One axle in each foot of a toy robot takes torque from the last gear to two wheels. Measure along it from the gearbox's seam, positive toward the robot's right: that is the outer side of the right foot and the inner side of the left, as both have the same gearbox.

The gearbox carries it in plain 2.12 mm bores, from −12.2 to −4.7 and from 8.5 to 12.2. The last gear has a 1.94 mm bore, comes on from the positive end and must stop with its inner face at 5.3. On each side a wheel with a blind 1.97 mm bore is pushed on until it bottoms. The floors of these bores belong at ±16.9, which leaves the wheels 0.2 mm clear of the gearbox. Tread centres are at ±15.65.

Near stall the gear delivers 30 mN·m, and one wheel may have to take all of it. A single wheel may also carry the robot's full 4 N. Indoor air, greased bores, 200,000 a year.

Every press needs a stop, so that assembly calls for force and not for measuring. The axle supplies them all: its two ends for the wheels, and a collar for the gear.

It is a 2 mm pin, 33.8 mm long. The collar, 3.2 mm across and 0.8 mm wide, ends at 5.3, where the gear must sit. Cold heading suits this shape at 200,000 a year: wire is cut and the collar upset, with no metal turned away. The steel is C10C, which upsets easily. Knurls under gear and wheels carry the torque, and the grease in the bores keeps off rust. A smooth pin would hold the wheels by 0.03 mm of squeeze and the gear by 0.06 mm, which creep and the bores' tolerances can use up. So straight knurls are rolled at these three places, each with 20 grooves that leave 1.85 mm between their floors. They are 3 mm long under each wheel and 2.2 mm under the gear. Under the wheels they are 2.08 mm across: they bite into the plastic, yet pass through the gearbox's 2.12 mm bores. The gear is pushed on over one of them, which grooves its 1.94 mm bore, so its own knurl must be larger: 2.15 mm. That one stays between the gearbox's bores and needn't pass them. At 30 N·mm a wheel's knurl presses on its ABS with 30 / (20 × 0.055 × 3) = 9 MPa. The gear's presses on its acetal with 30 / (20 × 0.035 × 2.2) = 19 MPa, even if only the 0.035 mm counts that it bites deeper than the first knurl did. These plastics yield at about 40 and 60 MPa.

Strength isn't critical. 30 N·mm through a knurl, 1.85 mm thick between its grooves, gives 16 × 30 / (π × 1.85³) = 24 MPa in torsion. 4 N on a tread 3.45 mm outside its bearing gives 14 / 0.785 = 18 MPa in bending.

The ends have 0.25 mm chamfers, which start the presses straight.

CAD program (build123d, mm):

```python
"""Axle, knurled where gear and wheels are pressed on."""

from build123d import *

AXLE_POINT = 0.25
WHEEL_X = 12.4
AXLE_D = 2
OUTPUT_FACE = (5.3, 7.8)
AXLE_COLLAR, WHEEL_BORE = (3.2, 0.8), 4.5  # diameter and width of the output gear's stop; depth of a wheel's blind bore
KNURLS = [(2.08, -16, -13), (2.15, 5.8, 8), (2.08, 13, 16)]  # diameter, start and end; the wheels' two pass through the gearbox's 2.12 mm bores
KNURL_TEETH, KNURL_ROOT, KNURL_V = 20, 1.85, 0.23  # number of grooves, diameter at their floors, side of the square whose corner forms each


def axle_profile(d, end, point, barrel, span):
    """(radius, z) of an axle that is pointed at both ends, and has the diameter barrel over that span."""
    r = d / 2
    return [(0, -end), (r - point, -end), (r, point - end), (r, span[0]), (barrel / 2, span[0]), (barrel / 2, span[1]), (r, span[1]),
            (r, end - point), (r - point, end), (0, end)]


AXLE_END = WHEEL_X + WHEEL_BORE
AXLE_PROFILE = axle_profile(AXLE_D, AXLE_END, AXLE_POINT, AXLE_COLLAR[0], (OUTPUT_FACE[0] - AXLE_COLLAR[1], OUTPUT_FACE[0]))

with BuildPart() as part:
    with BuildSketch(Plane.XZ):
        Polygon(*AXLE_PROFILE, align=None)
    revolve(axis=Axis.Z)
    for d, start, end in KNURLS:
        with BuildSketch(Plane.XY.offset(start)):
            Circle(d / 2)
        extrude(amount=end - start)
        with BuildSketch(Plane.XY.offset(start)):
            with PolarLocations(KNURL_ROOT / 2 + KNURL_V * 0.5 ** 0.5, KNURL_TEETH):
                Rectangle(KNURL_V, KNURL_V, rotation=45)
        extrude(amount=end - start, mode=Mode.SUBTRACT)

result = part.part
```
